This piece holds one motor and one rotor shaft of a toy quadcopter at a fixed distance. Datum: rotor axis, x outward, z = 0 on the ledges it stands on; mm.

- Two bushes, 4.0 × 2.5, at z 0 to 2.5 and 13.7 to 16.2, for a 2.0 shaft.
- Motor 8.0 × 20 at x −12.9, shaft down, front face at z 1. Its pinion, 4.4 across, passes through first. It runs warm and needs air.
- Ledges 3.4 wide, from 11.8 out, on both sides at y. Each has an upright key, 0.9 thick and 2.5 high, from 12.3 out.
- The housing's roof is at z 10.5, with a 6.3 hole round the rotor axis. Over the motor it opens, 11.7 across, into a slotted tower.
- The gear's teeth turn below z −1.4.
- In a crash, 100 N presses down on the upper bush's end.
- 400,000 a year, in a humid or dry climate.

Both axes sit in one moulding, so the gears keep their distance whatever the housing does. I use polypropylene with 30% glass: it is stiff, and takes up almost no water, so the press fits last.

The bushes press into 3.97 mm seats and stop on shoulders. The motor is held by three straight ribs on a 7.92 mm circle, with 0.3 to 0.4 mm of air between them. The motor's face closes this gap at its foot, so little air moves there; the air cools the 12.8 mm of the motor that stand free above the sleeve. A 5 mm hole below lets the pinion through.

The 100 N runs down the tower and out along two arms to the ledges. Each arm is a web, about 1 mm thick and 8 mm high near the tower, on a flat foot. At 8 mm from the axis it bears 50 N × 4.5 mm on about 6.5 mm³, or 35 MPa, which this material stands.

The arms end in forks that straddle the keys with about 0.1 mm a side. Shoulders on the webs reach up to the roof, so the carrier can't lift.

The model, in CadQuery:

```python
"""Carrier. Bearing tower and motor sleeve in one, so that the gears keep their distance; its forks sit on the ledges of its housing, the pod.

Heights are counted from the floor under the toy: the ledges, z = 0 in the brief, are at 68.8 here.
"""

import math
import cadquery as cq

WALL = 0.7  # of the polypropylene shells
POD_R = 14.8
POD_TOP = 80
MODULE = 0.3
WHEEL_TEETH = 74
PINION_TEETH = 12
MOTOR_X = -MODULE * (WHEEL_TEETH + PINION_TEETH) / 2
MOTOR_D = 8
MOTOR_FACE = 69.8
SHAFT_D = 2
BUSH_D, BUSH_L, BUSH_PRESS = 4, 2.5, 0.03  # each stops on a shoulder
CARRIER_LOW, CARRIER_TOP, CARRIER_R, CARRIER_WEB, SLEEVE_R, SLEEVE_TOP = 68.8, 85, 3, 0.8, 5.2, 77
GRIP_RIBS, GRIP_WIDE, GRIP_HIGH = 3, 1.3, 0.45  # straight ribs hold the motor and leave air round it
MOTOR_PRESS = 0.08  # glass-filled PP takes up no water, and a motor 40 K warm loosens it by 0.01
FORK_ROOT, FORK_END, FORK_WIDE, FORK_HIGH, FORK_PLAY = 10.8, 13.3, 3.4, 3, 0.12  # the carrier's arms
SHOULDER_R, GUSSET_HIGH = 5, 8  # 100 N on a hub, in a fall on its back, bends the arms to 35 MPa
KEY_R = 12.3
KEY_THICK = 0.9
LEDGE_R = 11.8


def tan(degrees):
    return math.tan(math.radians(degrees))


def turned(points, at=(0, 0)):
    """A solid of revolution about an upright axis, from (radius, height) corners."""
    solid = cq.Workplane("XZ").polyline(points).close().revolve(360, (0, 0), (0, 1))
    return solid.rotate((0, 0, 0), (0, 0, 1), 97).translate((*at, 0))


def post(radius, tip, foot, at, draft):
    """A round post or core pin: radius at the height tip, and wider by its draft toward foot."""
    return turned([(0, tip), (radius, tip), (radius + abs(foot - tip) * tan(draft), foot), (0, foot)], at)


def block(x0, x1, y0, y1, tip, foot, draft):
    """A rib or pocket: x0 to x1 and y0 to y1 at the height tip, and wider by its draft toward foot."""
    high = abs(foot - tip)
    more = high * tan(draft)
    plane = cq.Plane(((x0 + x1) / 2, (y0 + y1) / 2, foot), (1, 0, 0), (0, 0, math.copysign(1, tip - foot)))
    return cq.Workplane(plane).rect(x1 - x0 + 2 * more, y1 - y0 + 2 * more).extrude(high, taper=draft)


def peg(radius, tip, foot, draft, lead):
    """A post whose tip is chamfered."""
    return turned([(0, tip), (radius - lead, tip), (radius, tip + math.copysign(lead, foot - tip)), (radius + (abs(foot - tip) - lead) * tan(draft), foot), (0, foot)])


roof, seat, waist = POD_TOP - WALL, (BUSH_D - BUSH_PRESS) / 2, SHAFT_D / 2 + 0.6
grip, slot = (MOTOR_D - MOTOR_PRESS) / 2, KEY_THICK / 2 + FORK_PLAY

carrier = peg(CARRIER_R, CARRIER_TOP, CARRIER_LOW, draft=0.6, lead=0.4)
carrier = carrier.union(post(SLEEVE_R, SLEEVE_TOP, CARRIER_LOW, (MOTOR_X, 0), 0.6))
carrier = carrier.union(block(MOTOR_X + SLEEVE_R - 0.5, 0.5 - CARRIER_R, -CARRIER_WEB / 2, CARRIER_WEB / 2, SLEEVE_TOP - 0.5, CARRIER_LOW, 0.6))

floor = cq.Workplane("XY", origin=(0, 0, CARRIER_LOW))
carrier = carrier.union(floor.rect(FORK_WIDE - 0.6, 2 * FORK_ROOT + 1).extrude(CARRIER_WEB + 0.1))
carrier = carrier.union(floor.center(MOTOR_X / 2, 0).rect(-MOTOR_X, FORK_WIDE - 0.6).extrude(CARRIER_WEB + 0.1))

# it runs out over the ledges, and its shoulders bear under the roof of the pod
half = [(LEDGE_R, CARRIER_LOW), (LEDGE_R, CARRIER_LOW + FORK_HIGH), (SHOULDER_R + 0.1, CARRIER_LOW + GUSSET_HIGH), (SHOULDER_R, roof)]
gusset = cq.Workplane("YZ").polyline(half + [(-y, z) for y, z in half[::-1]]).close().extrude(1, both=True)
carrier = carrier.union(gusset.intersect(block(-CARRIER_WEB / 2, CARRIER_WEB / 2, -POD_R, POD_R, roof + 1, CARRIER_LOW - 1, 0.6)))

fork = block(-FORK_WIDE / 2, FORK_WIDE / 2, FORK_ROOT, FORK_END, CARRIER_LOW + FORK_HIGH, CARRIER_LOW, 0.6)
fork = fork.cut(block(-slot, slot, KEY_R - 0.15, POD_R, CARRIER_LOW - 0.1, CARRIER_LOW + FORK_HIGH + 0.1, 0.6))
carrier = carrier.union(fork).union(fork.rotate((0, 0, 0), (0, 0, 1), 180))

middle = (CARRIER_LOW + CARRIER_TOP) / 2
carrier = carrier.cut(turned([(0, CARRIER_LOW), (seat + 0.2, CARRIER_LOW), (seat, CARRIER_LOW + 0.2), (seat, CARRIER_LOW + BUSH_L), (waist + 0.1, CARRIER_LOW + BUSH_L), (waist, middle),
                              (waist + 0.1, CARRIER_TOP - BUSH_L), (seat, CARRIER_TOP - BUSH_L), (seat, CARRIER_TOP - 0.2), (seat + 0.2, CARRIER_TOP), (0, CARRIER_TOP)]))
carrier = carrier.cut(turned([(0, CARRIER_LOW), (2.5, CARRIER_LOW), (2.5, MOTOR_FACE), (grip + GRIP_HIGH - 0.1, MOTOR_FACE), (grip + GRIP_HIGH, SLEEVE_TOP), (0, SLEEVE_TOP)], (MOTOR_X, 0)))

spread = math.degrees(GRIP_WIDE / grip)
rib = (
    cq.Workplane("XZ")
    .polyline([(grip, MOTOR_FACE), (grip + GRIP_HIGH + 0.2, MOTOR_FACE), (grip + GRIP_HIGH + 0.2, SLEEVE_TOP), (grip + GRIP_HIGH, SLEEVE_TOP), (grip, SLEEVE_TOP - 1)])
    .close()
    .revolve(spread, (0, 0), (0, 1))
)
for k in range(GRIP_RIBS):
    carrier = carrier.union(rib.rotate((0, 0, 0), (0, 0, 1), (k + 0.5) * 360 / GRIP_RIBS - spread / 2).translate((MOTOR_X, 0, 0)))

result = carrier
```
